We need the load-bearing shell of a surgical microscope's head.

Datum: the tilt axis at the head's mid-plane; x toward the surgeon, y to the right, z up.
- Tilt hub: at y = -70, spigot 35 across and 4 long, eight M4 screws on a 45 circle, driven from inside the head.
- Objective ring: under a flat at z = -113, spigot 64, four M4 screws at ±27.
- Grip bridge: on a flat at z = 110, M5 at (10, -18), (10, 10) and (42, 8).
- Binocular ring: 72 across, three M4 on a 61 circle, centred at x 89, z 51, looking 29° up to the front.
- Rear port ring: the same pattern, at x -60, z 27, looking 33° up to the rear.
- Circuit board: four M3 on the hub side, 100 × 48 apart, centred at z = -72.
- Optics unit: 167 × 85 × 134 high, inserted from the right after the head is mounted. It stands on the floor inside, at z = -108, and the objective ring's screws hold it.
- Cover: closes the right side from y = 38, three M4 at x, z = (25, 96), (-106, -62) and (113, -50).
- Cables and light guide: a 28 mm way through the hub, and an 8 mm hole in the top at (42, -14) for the grips' leads.

The head weighs 20 kg with accessories. 300 a year.

The optics go in after the hub screws are tightened from inside, so the right side has to be open. The body is a deep tray, cast in A356, from y = -70 to a rim at y = 38. Three M4 threads in the rim hold a cover.

The hub is 12 mm thick, because the whole head hangs there. With 200 N acting 70 mm from the joint, the moment is 14 N m, or 4 × 14 / (8 × 0.045) = 156 N in the most loaded screw. That is small for an M4. The outer walls thin with the draft from 7 mm at the rim to 5.3 mm at the hub side, and are 5 mm where seats are milled.

Sand casting gives the sloping outline and the hollow in one step. The hub, top, bottom, rim and inside floor carry extra stock and are milled. The two ring seats are spot-faced 74 mm across at their own angles, with 40 mm openings for the light. A 35 mm recess centres the body on the hub.

The floor under the optics unit can't stay as cast. Sand casting leaves it uneven by some tenths of a millimetre, and the screws would bend the unit's base to it, while its lens slides have only 0.045 mm of play. So this floor has 2 mm of stock inside, milled flat at z = -108 through the open side. The cutter reaches 76 mm in from the rim, 3 mm past the unit's base. The stock runs on to the hub side, so that the core can leave its box; what stays there lies 2 mm below the circuit board.

The part in build123d (millimetres):

```python
"""Head body."""

import math
from functools import cache
from build123d import *

HEAD_OUTLINE = [(58, 112), (-8, 112), (-120, -62), (-116, -115), (105, -115), (130, -84), (120, 0)]
HEAD_HALF, HEAD_SEAM, HEAD_WALL, SPOT, TUBE_AT, TUBE_ANGLE, REAR_PORT = 70, 38, 7, 2, (91, 52), 29, (-62, 28)
HEAD_SCREWS, HEAD_BOARD, BRIDGE_BOLTS, GRIP_LEADS = [(25, 96), (-106, -62), (113, -50)], (0, -72), [(10, -18), (10, 10), (42, 8)], (42, -14)
OBJECTIVE_BOLTS = [(x, y) for x in (-27, 27) for y in (-27, 27)]
OBJECTIVE_SEAT = 64
BENCH_Z = -108
RING_PCD = 61
BOARD_HOLES = [(x, y) for x in (-50, 50) for y in (-24, 24)]
PITCH = {2: 0.4, 3: 0.5, 4: 0.7, 5: 0.8, 6: 1, 8: 1.25, 10: 1.5, 16: 2}
CLEAR = {2: 2.4, 3: 3.4, 4: 4.5, 5: 5.5, 6: 6.6, 8: 9, 10: 11}
DRILL_TIP = 0.3
LEAD_IN = 0.5
X, Y, Z = Vector(1, 0, 0), Vector(0, 1, 0), Vector(0, 0, 1)
CUT = Mode.SUBTRACT
PLANES = {"x": Plane.YZ, "y": Plane.XZ, "z": Plane.XY}
AXES = {"x": X, "y": Y, "z": Z}


def polar(r, angle):
    return r * math.cos(math.radians(angle)), r * math.sin(math.radians(angle))


def circle_of(d, count, start=45):
    return [polar(d / 2, start + 360 * k / count) for k in range(count)]


def at(x, y, z, way=Z):
    """A place whose z points along way."""
    way = Vector(way).normalized()
    across = Y if abs(way.X) > 0.95 else X
    return Location(Plane((x, y, z), x_dir=across - way * across.dot(way), z_dir=way))


def on(axis, level, points, sign=1):
    """Places on a face square to the axis, looking out along it (or against it)."""
    spots = {"x": [(level, a, b) for a, b in points], "y": [(a, level, b) for a, b in points], "z": [(a, b, level) for a, b in points]}
    return [at(*spot, AXES[axis] * sign) for spot in spots[axis]]


def poly(*corners):
    """A polygon; a third number rounds that corner."""
    points = [c[:2] for c in corners]
    turn = sum(a[0] * b[1] - a[1] * b[0] for a, b in zip(points, points[1:] + points[:1]))
    with BuildSketch() as s:
        Polygon(*(points if turn > 0 else points[::-1]), align=None)
        for corner in corners:
            if len(corner) > 2 and corner[2]:
                fillet(s.vertices().sort_by_distance((*corner[:2], 0))[0], corner[2])
    return s.sketch


def rect(x0, x1, y0, y1, r=0):
    return poly((x0, y0, r), (x1, y0, r), (x1, y1, r), (x0, y1, r))


def disc(d, x=0, y=0):
    with BuildSketch() as s:
        with Locations((x, y)):
            Circle(d / 2)
    return s.sketch


def bar(a, b, width):
    """A slot between two centres."""
    with BuildSketch() as s:
        with Locations(((a[0] + b[0]) / 2, (a[1] + b[1]) / 2)):
            SlotCenterToCenter(math.dist(a, b), width, rotation=math.degrees(math.atan2(b[1] - a[1], b[0] - a[0])))
    return s.sketch


def pad(sketch, start, end, axis="z", draft=0, mode=Mode.ADD):
    """Extrudes a sketch along an axis from start to end; with draft it narrows toward the end."""
    way = AXES[axis] * math.copysign(1, end - start)
    faces = [f.moved(Location(AXES[axis] * start) * PLANES[axis].location) for f in sketch.faces()]
    extrude([f if f.normal_at().dot(way) > 0 else -f for f in faces], abs(end - start), taper=draft, mode=mode)


def block(x0, x1, y0, y1, z0, z1, r=0, mode=Mode.ADD):
    pad(rect(x0, x1, y0, y1, r), z0, z1, mode=mode)


def turned(*profile, mode=Mode.ADD):
    """Revolves (diameter, z) corners about z; a third number chamfers that corner, a negative one rounds it."""
    corners = [Vector(c[0] / 2, c[1]) for c in profile]
    points = []
    for k, (corner, given) in enumerate(zip(corners, profile)):
        size = given[2] if len(given) > 2 else 0
        if size > 0:
            points += [tuple(corner + (other - corner).normalized() * size)[:2] for other in (corners[k - 1], corners[(k + 1) % len(corners)])]
        else:
            points.append((corner.X, corner.Y, -size))
    revolve(Plane.XZ * poly(*points), Axis.Z, mode=mode)


def cut(tool, places):
    add([tool.moved(place) for place in places], mode=CUT)


def round_off(part, axis, end, radius):
    """Rounds the rim of the face at one end of an axis."""
    fillet(part.faces().sort_by(Axis((0, 0, 0), AXES[axis]))[end].outer_wire().edges(), radius)


@cache
def hole(d, depth, tip=False):
    with BuildPart() as p:
        turned((0, 0), (d, 0), (d, -depth), (0, -depth - DRILL_TIP * d * tip))
    return p.part


@cache
def tapped(m, depth):
    """A blind thread with its deeper core hole."""
    core, bottom = round(m - PITCH[m], 1), depth + 3 * PITCH[m]
    with BuildPart() as p:
        turned((0, 0), (m, 0), (m, -depth), (core, -depth), (core, -bottom), (0, -bottom - DRILL_TIP * core))
    return p.part


@cache
def seat(d, depth):
    """A bore with a lead-in."""
    with BuildPart() as p:
        turned((0, 0), (d + 2 * LEAD_IN, 0), (d, -LEAD_IN), (d, -depth), (0, -depth))
    return p.part


def shell(forms):
    add(forms[0])
    add(forms[1], mode=CUT)


SPIGOT = 4


def head_outline(g):
    with BuildSketch() as s:
        add(poly(*HEAD_OUTLINE))
        if g:
            offset(amount=-g, kind=Kind.INTERSECTION)
        fillet(s.vertices(), 12 - g)
    return s.sketch


TUBE_SEAT = Pos(TUBE_AT[0], 0, TUBE_AT[1]) * Rot(0, 90 - TUBE_ANGLE, 0) * Pos(0, 0, -SPOT)
REAR_SEAT_PLACE = Pos(REAR_PORT[0], 0, REAR_PORT[1]) * Rot(0, -57.2, 0) * Pos(0, 0, -SPOT)
HEAD_TOP, HEAD_BOTTOM, HEAD_WEB = HEAD_OUTLINE[0][1] - SPOT, HEAD_OUTLINE[3][1] + SPOT, 12 - HEAD_HALF
FAR_FACET = at(88, 2 - HEAD_HALF, -40, (1, -1, -0.3))
FRONT_LEAN = 6.8
FRONT_FIELD = Pos(125, 0, -42) * Rot(0, 90 - FRONT_LEAN, 0) * Pos(0, 0, -SPOT)
HEAD_BOARD_POSTS = [(HEAD_BOARD[0] + x, HEAD_BOARD[1] + z) for x, z in BOARD_HOLES]


@cache
def head_body_casting():
    with BuildPart() as p:
        pad(head_outline(0), HEAD_SEAM + 4, 2 - HEAD_HALF, "y", 1)
        round_off(p, "y", 0, 8)
        pad(disc(60), 4 - HEAD_HALF, -HEAD_HALF - 2, "y", 3)
        for x0, x1, z0, z1 in ((0, 48, HEAD_TOP - 2, HEAD_TOP + 3.6), (-100, 80, HEAD_BOTTOM - 3.6, HEAD_BOTTOM + 2)):
            pad(rect(x0, x1, z0, z1), HEAD_SEAM + 4, HEAD_WEB + 8, "y", 1)  # machining stock
        split(bisect_by=Plane(FAR_FACET), keep=Keep.BOTTOM)
    with BuildPart() as core:
        pad(head_outline(HEAD_WALL), HEAD_SEAM + 22, HEAD_WEB, "y")
        round_off(core, "y", 0, 3)
        split(bisect_by=Plane(FAR_FACET * Pos(0, 0, -HEAD_WALL)), keep=Keep.BOTTOM)
        pad(disc(56), HEAD_WEB + 2, HEAD_WEB, "y", mode=CUT)  # machining stock under the screws' heads
        pad(poly((HEAD_SEAM + 4, HEAD_BOTTOM), (HEAD_SEAM + 4, BENCH_Z + 2), (HEAD_WEB + 3, BENCH_Z + 2), (HEAD_WEB - 1, BENCH_Z + 6), (HEAD_WEB - 1, HEAD_BOTTOM)), -38, 89, "x", mode=CUT)  # machining stock under the optics unit
        pad(disc(28), HEAD_WEB + 2, -HEAD_HALF - 20, "y")
        for x, z in HEAD_SCREWS:
            pad(bar((x, z), (1.08 * x, 1.08 * z), 16), HEAD_SEAM + 4, HEAD_WEB, "y", mode=CUT)
    return p.part, core.part


with BuildPart() as p:
    shell(head_body_casting())
    block(-130, 140, HEAD_SEAM, HEAD_SEAM + 5, -120, 120, mode=CUT)
    block(-40, 40, -HEAD_HALF - 3, -HEAD_HALF, -40, 40, mode=CUT)
    block(-20, 70, -80, 50, HEAD_TOP, HEAD_TOP + 5, mode=CUT)
    block(-130, 120, -80, 50, HEAD_BOTTOM - 5, HEAD_BOTTOM, mode=CUT)
    pad(poly((-39, -38), (54, -38), (90, -10), (90, HEAD_SEAM + 5), (-39, HEAD_SEAM + 5)), BENCH_Z, BENCH_Z + 3, mode=CUT)  # milled through the open side, for the optics unit's base
    cut(seat(35, SPIGOT + 0.5), [at(0, -HEAD_HALF, 0, -Y)])
    pad(disc(58), HEAD_WEB, HEAD_WEB + 3, "y", mode=CUT)
    cut(hole(CLEAR[4], 12), on("y", -HEAD_HALF, circle_of(45, 8, 0), -1))
    cut(tapped(3, 6), on("y", HEAD_WEB, HEAD_BOARD_POSTS))
    cut(tapped(4, 10), on("y", HEAD_SEAM, HEAD_SCREWS))
    cut(hole(OBJECTIVE_SEAT, 5), [at(0, 0, HEAD_BOTTOM, -Z)])
    cut(hole(CLEAR[4], 5), on("z", HEAD_BOTTOM, OBJECTIVE_BOLTS, -1))
    cut(hole(5, 5), on("z", HEAD_TOP, BRIDGE_BOLTS))
    cut(hole(8, 5), on("z", HEAD_TOP, [GRIP_LEADS]))
    extrude((FRONT_FIELD * bar((-8, 0), (8, 0), 44)).faces(), 4, mode=CUT)
    for place in (TUBE_SEAT, REAR_SEAT_PLACE):
        cut(hole(74, 4), [place * Pos(0, 0, 4)])
        cut(hole(40, 6), [place])
        cut(hole(4, 6), [place * Pos(*spot) for spot in circle_of(RING_PCD, 3, 0)])

result = p.part
```
